A thin guide ring carries a cable round a robot's forearm without touching it. If someone knocks the cable, something soft should meet the forearm before the ring's steel support bends. That is this part.

It mounts on the ring's front face, a band between radii 118 and 144 mm, with two M5 threads at radius 131, 16 mm apart. The forearm ahead is slim at first. A rounded shoulder rises about 20 mm in front of the ring's face and reaches its full radius of 96 mm at 36. The ring turns ±205° round it, and in normal running nothing may touch.

Knocks are by hand, some 300 N, and the painted forearm must not be scored. 400 a year.

The shoulder lies ahead of the ring, so the skid has to reach forward as well as inward. It is a block 36 mm long, which ends where the shoulder reaches its full radius. Its inner face stands 99 mm from the axis, so there is 3 mm of air at the full radius and more behind it.

Acetal slides on paint without scoring it, and it needs no coating. The block is 30 mm wide and 42 high, which covers the ring's band and the step down to the forearm. Its outer corners stay at 142 mm, inside the ring's own edge.

Screws through 36 mm of plastic would be long and would loosen as it creeps. I counterbore 30 mm deep from the front, so the heads clamp only 6 mm and M5 x 16 will do. Both holes lie near the outer side, over the middle of the ring's band. It is cut from bar, since 400 a year do not pay for a mould.

The model, in CadQuery:

```python
"""Ring skid. It is built with the ring's front face at z = 0 and forward along +z; the forearm's axis lies at y = 120, so its outer side is toward -y."""

import cadquery as cq

CLEARANCE = {3: 3.4, 4: 4.5, 5: 5.5, 6: 6.6, 8: 9, 10: 11, 12: 13.5, 16: 17.5, 20: 22}
COUNTERBORE = {5: 10, 6: 11, 8: 15, 10: 18, 12: 20, 16: 26}

SKID_SIZE, SKID_SUNK = (30, 42, 36), 30  # meets the forearm before a knock can bend the ring's steel support
SKID_SCREWS, SKID_SCREW_D = [(-8, -11), (8, -11)], 5

skid = (
    cq.Workplane("XY")
    .box(*SKID_SIZE, centered=(True, True, False))
    .faces(">Z")
    .workplane(origin=(0, 0, SKID_SIZE[2]))
    .pushPoints(SKID_SCREWS)
    .cboreHole(CLEARANCE[SKID_SCREW_D], COUNTERBORE[SKID_SCREW_D], SKID_SUNK)
)

result = skid
```
